Where the cable bundle of a robot arm leaves a moving joint, it must be tied to the casting, or the joint's motion would pull on the plugs. The same anchor is used at two places.

- Fixing at both: two M3 threads, 10 mm apart, on a flat wall.
- First place: the bundle, 15 mm thick, runs straight away from the screws and is tied about 31 mm from them. Anchor and bundle go in together through a round opening of 50 mm, and the screws are driven through it too.
- Second place: the bundle crosses at right angles, 37 mm from the screws.
- Pull from the bundle: up to 30 N in any direction.
- The ties must not slip off, nor edges cut the wires.
- 3,000 a year, two in each arm.

The tie points lie well away from the screws, so the anchor is a flat tongue with a crossbar. It is laser-cut from 3 mm DC01, deburred and zinc plated.

The foot is 19 mm wide, with two 3.4 mm holes. From it a neck 7 mm wide leads to a bar of 28 x 6 mm, centred 37 mm from the screws. A bundle that runs along the tongue is tied round the neck, and the bar keeps the tie from slipping off. A bundle that crosses is tied along the bar with two ties, one on each side of the neck. Whichever way the bundle pulls, one of them comes up against the neck and cannot slip off the end.

Pushed square to its face with 30 N at the bar, the neck bends at the foot with 30 x 32.5 / (7 x 3² / 6) = 93 MPa, below the yield of this steel. Half the thickness would give four times that and bend.

The tongue is 44.5 mm long. Lying flat, it needs a circle of about 49 mm even with its corners rounded, which leaves no room in the opening for the bundle. So it goes in end on, bar first, with the bundle on its face: together they take 28 x 18 mm, or 33 mm from corner to corner. The wall is only 33 mm behind the opening, so the bar is swung down along it as the foot comes in.

CAD program (FreeCAD, mm):

```python
"""Cable tongue."""

import math
import FreeCAD as App
import Part
from FreeCAD import Vector

CLEAR = {3: 3.4, 4: 4.5, 5: 5.5, 6: 6.6, 8: 9}

TONGUE_HOLES, TONGUE_BAR = [(0, -5), (0, 5)], 37


def corners(points):
    """The outline of a polygon (u, v, fillet radius)."""
    bends = []
    for before, (u, v, r), after in zip(points[-1:] + points[:-1], points, points[1:] + points[:1]):
        corner = Vector(u, v, 0)
        a = Vector(before[0] - u, before[1] - v, 0).normalize()
        b = Vector(after[0] - u, after[1] - v, 0).normalize()
        half = a.getAngle(b) / 2
        reach = r / math.tan(half)
        bisector = (a + b).normalize()
        middle = corner + bisector * (r / math.sin(half) - r)
        bends.append((corner + a * reach, middle, corner + b * reach))
    edges = []
    for bend, following in zip(bends, bends[1:] + bends[:1]):
        edges.append(Part.Arc(*bend).toShape())
        edges.append(Part.LineSegment(bend[2], following[0]).toShape())
    return Part.Wire(edges)


def swapped(nodes):
    return [(v, u, r) for u, v, r in reversed(nodes)]


def symmetric(half):
    """A polygon from its corners on the side of positive u."""
    return half + [(-u, v, r) for u, v, r in reversed(half)]


t = 3
outline = corners(swapped(symmetric([
    (9.5, -4.5, 2), (9.5, 4.5, 2),
    (3.5, 4.5, 1), (3.5, TONGUE_BAR - 3, 1),
    (14, TONGUE_BAR - 3, 2.5), (14, TONGUE_BAR + 3, 2.5),
])))

piece = Part.Face(outline).extrude(Vector(0, 0, t))
for x, y in TONGUE_HOLES:
    piece = piece.cut(Part.makeCylinder(CLEAR[3] / 2, t + 2, Vector(x, y, -1)))

result = piece
Part.show(result)
```
